- Connects a rover's shank to the gripping foot below it.
- Datum: the shank's axis.
- Above: the shank's flat floor, 50 × 48, with four 3.4 holes on a square of 30. Screws come from above, and nobody can hold a nut below once the foot is on.
- Below: three posts, 7 across flats with M4 threads, at radius 46 and at −20°, 100° and 220°. Their screws come from above, on washers of 9.
- Load: 22 N upward when the rover stands on three such feet; on rough rock one post may take it all.
- Dry, indoors, near rock.
- Needed: 15 a year.

The posts stand up to 21 mm beyond the edge of the shank's floor, so the disc works in bending. If one post takes the whole 22 N, that is about 470 N mm. Over a width of some 50 mm, a 2 mm sheet sees about 14 MPa. Aluminium 5052 carries that many times over, and a flat part suits the laser.

The disc is 110 mm in diameter, which leaves 4.5 mm beyond each post's washer. Post holes are 4.5 mm, so three posts go on without forcing.

The four holes on the 30 mm square are 4.2 mm, reamed for self-clinching M3 nuts. The nuts stay in the disc, and the shank's screws are drawn from above alone.

A window of 30 mm in the middle lightens it by about 4 g, at the end of the leg. It stays inside the screws, where little load passes.

The part in build123d (millimetres):

```python
"""Claw disc."""

from build123d import *

M4_FREE = 4.5
CLINCH_HOLE = 4.2
PLATE = 2
FOOT_PITCH = 30
FOOT_WINDOW = 30  # lightens the disc under the shank
FOOT_HOLES = [(x * FOOT_PITCH / 2, y * FOOT_PITCH / 2) for x in (-1, 1) for y in (-1, 1)]
DISC_D = 110
POST_R = 46
FIRST_POST = -20

with BuildPart() as disc:
    with BuildSketch():
        Circle(DISC_D / 2)
        Circle(FOOT_WINDOW / 2, mode=Mode.SUBTRACT)
        with Locations(*FOOT_HOLES):
            Circle(CLINCH_HOLE / 2, mode=Mode.SUBTRACT)
        with PolarLocations(POST_R, 3, FIRST_POST):
            Circle(M4_FREE / 2, mode=Mode.SUBTRACT)
    extrude(amount=PLATE)

result = disc.part
```
